Under each end of a container carrier, two of these hold the sprung bumper's guide tubes and the transponder antenna. Datum: the corner between the deck's underside and the inner face of the end bulkhead; measure down, and inward along the vehicle.

- The bulkhead reaches 638 mm down.
- The guide tube, 90 mm in diameter, lies along the outboard side, 963 mm down. It ends 238 mm inward.
- Just behind that end, a steel disc 80 mm across and 20 mm thick marks the bumper's rest position. An M18 x 1 inductive switch must look at its rim from inboard, 248 mm inward.
- The antenna's bar, 80 mm wide, has its top 1,318 mm down and runs from 78 to 1,038 mm inward.
- A cross tube meets the inboard side 258 mm inward, and a brace the outboard side 118 mm inward, both about 1,293 mm down.

A push on the bumper's corner puts up to 2.8 kN into one tube. The antenna weighs 75 kg, shared by two. 320 a year.

Everything here lies in or beside one upright plane, so the part is a single 15 mm plate of S355, laser cut and welded to deck and bulkhead.

The upper part is 338 mm deep. That gives the guide tube a weld 238 mm long and still leaves plate behind its end for the switch. The bumper's 2.8 kN acts 325 mm below the bulkhead's edge: 0.9 kN m on a section modulus of 286,000 mm³, about 3 MPa. Strength isn't the issue; a plate is weak sideways, and the cross tube and brace hold its foot there.

Below the tube, the plate sweeps inward to a foot 520 mm long on the antenna's bar, so that the bar overhangs less. The switch screws straight into a tapped M18 x 1 hole, which saves a bracket and keeps its place to the disc. The upper corner at the bulkhead is cut off by 25 mm, to clear the weld where deck and bulkhead meet.

The model, in CadQuery:

```python
"""Hanger. Carries the bumper's guide tube and the antenna; the bumper switch is screwed through it.

z = 0 is the ground and y = 0 the middle of the vehicle's length; +z points up and +y inward. The brief's datum lies at y = -6718, z = 1738.
"""

import cadquery as cq

DECK_Z, DECK_T = 1750, 12
UNDER_Z = DECK_Z - DECK_T
SNIPE = 25
BULKHEAD_Y = 6718
BUMPER_Z = 775
HANGER_T = 15
HANGER_Y = 6380
HANGER_FOOT = (6620, 6100)
GUIDE_TUBE_D = 90
GUIDE_TUBE_Y = (7000, 6480)
ROD_END = (80, 20)
ANTENNA = (2200, 800, 130)
ANTENNA_Z = 270
ANTENNA_BAR = (80, 20)
ANTENNA_TOP = ANTENNA_Z + ANTENNA[2]

foot, knee = ANTENNA_TOP + ANTENNA_BAR[1], BUMPER_Z - GUIDE_TUBE_D
edge = [(BULKHEAD_Y - SNIPE, UNDER_Z), (BULKHEAD_Y, UNDER_Z - SNIPE), (BULKHEAD_Y, knee), (HANGER_FOOT[0], foot), (HANGER_FOOT[1], foot), (HANGER_FOOT[1], foot + 20), (HANGER_Y, knee), (HANGER_Y, UNDER_Z)]
plate = (
    cq.Workplane("YZ")
    .polyline([(-y, z) for y, z in edge])
    .close()
    .moveTo(ROD_END[1] / 2 - GUIDE_TUBE_Y[1], BUMPER_Z)
    .circle(18 / 2)
    .extrude(HANGER_T / 2, both=True)
)

result = plate
```
